- Carries a work light above the rear opening of a stringer's unloading bay, and hides its cable. 100 a year.
- Heights count from the hall floor, depths from the machine's centre line, lengths from the bay's middle.
- It sits on the tube over the opening, whose top is at 1,755 mm and which lies 935 to 955 mm deep.
- Room: hangers of a moving gantry end at 860 mm depth, the outer skin begins at 973 mm. Cable strips hang down to 1,906 mm, and posts stand 1,060 mm either side of the middle.
- The light shines toward the centre line. It is a bar 760 mm long over its lugs, 26 mm high and 18 mm deep, and weighs 0.5 kg. Its 4.2 mm tapping screws are 370 mm either side of the middle.
- The light's plug points backward at 320 mm. Socket, plug and cable bend need 53 mm behind the bar.
- The cable runs on to the machine's end.

A channel does both jobs: its web is the face for the light and its legs enclose the cable. It is folded from 1.5 mm DC01, 1,800 mm long and 66 mm high, then welded to the frame and coated with it.

The plug sets the depth. Socket, plug and bend take 5 + 30 + 18 = 53 mm, so the legs are 55 mm deep. The lower leg then overlaps the tube above the opening by 10 mm, where it is welded. The face comes to 890 mm from the centre line. With the 18 mm bar on it, 12 mm remain to the depth at which the gantry's hangers end.

A 16 mm hole in the face passes the plug. Two 3.2 mm holes take the light's tapping screws, so it can be changed from the front without nuts. A pair of 4 mm holes in the lower leg holds a cable tie. The ends stay open for the cable.

Without these five holes neither the light nor its cable can be fitted. They are cut with the blank: at mid-height of the face, the 16 mm hole 320 mm from the middle toward the machine's end and the 3.2 mm holes 370 mm either side of the middle; in the lower leg, 620 mm from the middle toward the machine's end, the 4 mm holes 20 and 36 mm behind the face.

The face also has a 65 x 30 mm slot near each end and two 6 mm holes.

The model, in OpenSCAD:

```openscad
// Light trough. The origin is the middle of the face, 1,788 mm above the floor and 890 mm from the centre line.
// x points toward the machine's end, y up and z toward the centre line.

$fn = 96;

SKIN_T = 1.5;
PANEL_R = 3;               // inside radius of the bends
TROUGH_HOLE = [6, 620];    // diameter, distance from the middle
TROUGH_X = [3840, 5640];   // its ends, from the start of the machine
TROUGH = [55, 66];         // deep, high
PLUG_HOLE = [16, 320];     // for the light's plug: diameter, distance from the middle
SCREW_HOLE = [3.2, 370];   // the same for its tapping screws
TIE_HOLE = [4, 620];       // the same for the cable tie, in the lower leg
TIE_Z = [-20, -36];        // the tie's holes, from the face

deep = TROUGH[0];
high = TROUGH[1];
length = TROUGH_X[1] - TROUGH_X[0];
eps = 0.01;

// A rectangle from y = bottom to y = top, with its top corners round
module arch(width, bottom, top, r) {
    hull() {
        for (s = [1, -1])
            translate([s * (width / 2 - r), top - r]) circle(r);
        translate([-width / 2, bottom]) square([width, top - r - bottom]);
    }
}

// A slot along x, from x = low to x = high, through the skin
module slot(low, high, width) {
    translate([0, 0, -SKIN_T - eps])
        linear_extrude(SKIN_T + 2 * eps)
            hull()
                for (x = [low + width / 2, high - width / 2])
                    translate([x, 0]) circle(d = width);
}

// Cable trough over the rear opening, with the work light on its face
difference() {
    rotate([90, 0, 90])
        linear_extrude(length, center = true)
            difference() {
                arch(high, -deep, 0, PANEL_R + SKIN_T);
                arch(high - 2 * SKIN_T, -deep - eps, -SKIN_T, PANEL_R);
            }
    for (s = [1, -1]) {
        translate([s * (length / 2 - 67.5), 0, 0])
            slot(-32.5, 32.5, 30);
        translate([s * TROUGH_HOLE[1], -high / 4, -SKIN_T - eps])
            cylinder(d = TROUGH_HOLE[0], h = SKIN_T + 2 * eps);
        translate([s * SCREW_HOLE[1], 0, -SKIN_T - eps])
            cylinder(d = SCREW_HOLE[0], h = SKIN_T + 2 * eps);
    }
    translate([PLUG_HOLE[1], 0, -SKIN_T - eps])
        cylinder(d = PLUG_HOLE[0], h = SKIN_T + 2 * eps);
    for (z = TIE_Z)
        translate([TIE_HOLE[1], -high / 2 - eps, z])
            rotate([-90, 0, 0])
                cylinder(d = TIE_HOLE[0], h = SKIN_T + 2 * eps);
}
```
